The servo needs a floor that closes its case and carries the circuit board. Measure from the middle of the servo's underside, z up, mm.

An aluminium case, 23 x 12 with 1 mm walls, stands on it at z 3; inside, its corners are filled to 1.25 radius round the screws. Four screws at (±10.2, ±4.7), 1.2 thick with heads 2.2 across and 0.65 high, pull the stack together from below and may not stand out.

The board is 0.6 thick with its underside at z 2.05, and needs at least 1.1 free below it for its parts. A foam pad presses it down near x 5.65.

The lead's grommet passes the -x wall in an opening 4.9 wide, z 2 to 4.4, shared with the case. Its flange, 6.1 x 3.6 x 0.8, lies just behind the 1 mm wall. Dusty use. Yearly need: 50,000.

A shallow tray with ledges, lugs and recesses is a one-shot moulding, and PA6-GF30 keeps the screw clamp and insulates the board. It pulls straight, with 1 degree of draft outside.

Walls are 0.9 and the floor 0.75, which leaves 1.3 below the board. Four ledges at x ±7.5 hold the board by its long edges, and sloped lead-ins along the walls guide it down.

The corners are relieved 0.7 from below, so the 0.65 heads sit just inside the underside. Above them the corners are solid posts of 2.1 radius, so the clamp force runs straight up into the case. Curved lugs, 0.8 high with tapered noses, enter the case round its screw ports with 0.1 of play.

The end wall is notched for the grommet. Behind it the posts and lugs are cut back for the flange, with 0.1 round it and 0.15 behind it.

The part in CadQuery (millimetres):

```python
"""Bottom cap."""

import math

import cadquery as cq

BODY_L, BODY_W, BODY_R = 23, 12, 1.1
CAP_TOP = 3
WALL = 0.9
DRAFT = 1
EDGE_R = 0.15
FLOOR_R = 0.25
LEAD_IN = 0.3
ROOM = 0.15  # between faces that must stay clear at the mouldings' scatter
SCREW_INSET = 1.3
SCREW_X, SCREW_Y = BODY_L / 2 - SCREW_INSET, BODY_W / 2 - SCREW_INSET
SCREW_CLEAR = 1.4
CORNERS = [(i, j) for i in (-1, 1) for j in (-1, 1)]
SCREWS = [(i * SCREW_X, j * SCREW_Y) for i, j in CORNERS]
RELIEF_H = 0.7
CASE_WALL = 1
PORT_R = 1.25
CASE_FILLET = 0.4
POST_R, LUG_PLAY, LUG_H, LUG_NOSE, LUG_TAPER, CAP_FLOOR = 2.1, 0.1, 0.8, 0.3, 25, 0.75
LEDGE_X, LEDGE_L, LEDGE_W = 7.5, 1.6, 0.8
BOARD_Z = 2.05
BOARD_T = 0.6
BOARD_TOP = BOARD_Z + BOARD_T
CORE_D = 1.1
GROMMET_WALL = 0.8
GROMMET_FLANGE = 0.8
GROMMET_SQUEEZE = 0.3  # case and cap pinch its neck onto the lead
NOTCH_W, NOTCH_H = 3 * CORE_D + 2 * GROMMET_WALL, CORE_D + 2 * GROMMET_WALL - GROMMET_SQUEEZE
FLANGE_RIM = 0.6
LEAD_Z = BOARD_TOP + CORE_D / 2
ALONG = (False, True, True)


def level(z):
    return cq.Workplane("XY", origin=(0, 0, z))


def corner_posts(radius, height):
    """The four corners of the body, each filled out to a radius round its screw."""
    reach = 2 * SCREW_INSET
    return (
        level(0)
        .pushPoints([(i * (SCREW_X + reach), j * (SCREW_Y + reach)) for i, j in CORNERS])
        .rect(2 * (reach + radius), 2 * (reach + radius))
        .extrude(height)
        .edges("|Z")
        .fillet(radius)
    )


def lead_in(length, width):
    """A rectangle that widens up to the cap's top."""
    spread = 2 * LEAD_IN * math.tan(math.radians(LUG_TAPER))
    return (
        level(CAP_TOP - LEAD_IN)
        .rect(length, width)
        .workplane(offset=LEAD_IN)
        .rect(length + spread, width + spread)
        .loft(ruled=True)
    )


def corner_lugs():
    """Four curved lugs on the cap's top, with tapered noses, that enter the centre case round its screw ports, and pass the board's corners."""
    port, blend = PORT_R + LUG_PLAY, CASE_FILLET - LUG_PLAY
    end = SCREW_INSET - CASE_WALL - LUG_PLAY
    # Centre of the blend between a lug's end and the port, and where it meets the port
    u = end - blend
    v = -math.sqrt((port + blend) ** 2 - u**2)
    tu, tv = u * port / (port + blend), v * port / (port + blend)
    diagonal = -math.sqrt(0.5)
    lug = (
        cq.Workplane("XY", origin=(SCREW_X, SCREW_Y, CAP_TOP))
        .moveTo(-POST_R, end)
        .lineTo(-POST_R, 0)
        .threePointArc((POST_R * diagonal, POST_R * diagonal), (0, -POST_R))
        .lineTo(end, -POST_R)
        .lineTo(end, v)
        .tangentArcPoint((tu, tv), relative=False)
        .threePointArc((port * diagonal, port * diagonal), (tv, tu))
        .tangentArcPoint((v, end), relative=False)
        .close()
        .extrude(LUG_H - LUG_NOSE)
        .faces(">Z")
        .wires()
        .toPending()
        .extrude(LUG_NOSE, taper=LUG_TAPER)
    )
    return lug.mirror("YZ", union=True).mirror("XZ", union=True)


cap = (
    level(CAP_TOP)
    .placeSketch(cq.Sketch().rect(BODY_L, BODY_W).vertices().fillet(BODY_R))
    .extrude(-CAP_TOP, taper=DRAFT)
    .faces("<Z")
    .edges()
    .fillet(EDGE_R)
)
cavity = (
    level(CAP_FLOOR)
    .rect(BODY_L - 2 * WALL, BODY_W - 2 * WALL)
    .extrude(CAP_TOP - CAP_FLOOR)
    .cut(corner_posts(POST_R, 2 * CAP_TOP))
    .faces("<Z")
    .edges()
    .fillet(FLOOR_R)
)
cap = cap.cut(cavity)

# Lead-ins along the walls guide the board
cap = cap.cut(lead_in(2 * (SCREW_X - POST_R - LEAD_IN), BODY_W - 2 * WALL))
cap = cap.cut(lead_in(BODY_L - 2 * WALL, 2 * (SCREW_Y - POST_R - LEAD_IN)))

# The corners are relieved for the screw heads
cap = cap.cut(corner_posts(SCREW_INSET, RELIEF_H))
cap = cap.union(corner_lugs())

# Ledges for the board
cap = cap.union(
    level(CAP_FLOOR)
    .rarray(2 * LEDGE_X, BODY_W - 2 * WALL - LEDGE_W, 2, 2)
    .rect(LEDGE_L, LEDGE_W)
    .extrude(BOARD_Z - CAP_FLOOR)
)
cap = cap.cut(
    cq.Workplane("XY", origin=(-BODY_L / 2, 0, LEAD_Z)).box(3 * CASE_WALL, NOTCH_W, NOTCH_H)
)

# Room for the grommet's flange, in the posts and through their lugs
cap = cap.cut(
    cq.Workplane("XY", origin=(-BODY_L / 2 + CASE_WALL, 0, LEAD_Z)).box(
        GROMMET_FLANGE + ROOM,
        NOTCH_W + 2 * (FLANGE_RIM + LUG_PLAY),
        NOTCH_H + 2 * (FLANGE_RIM + LUG_PLAY),
        centered=ALONG,
    )
)
cap = cap.cut(
    cq.Workplane("XY", origin=(-BODY_L / 2 + CASE_WALL, 0, CAP_TOP + LUG_H)).box(
        GROMMET_FLANGE + ROOM, BODY_W, 2 * LUG_H, centered=ALONG
    )
)
cap = cap.cut(level(0).pushPoints(SCREWS).circle(SCREW_CLEAR / 2).extrude(CAP_TOP + LUG_H))

result = cap
```
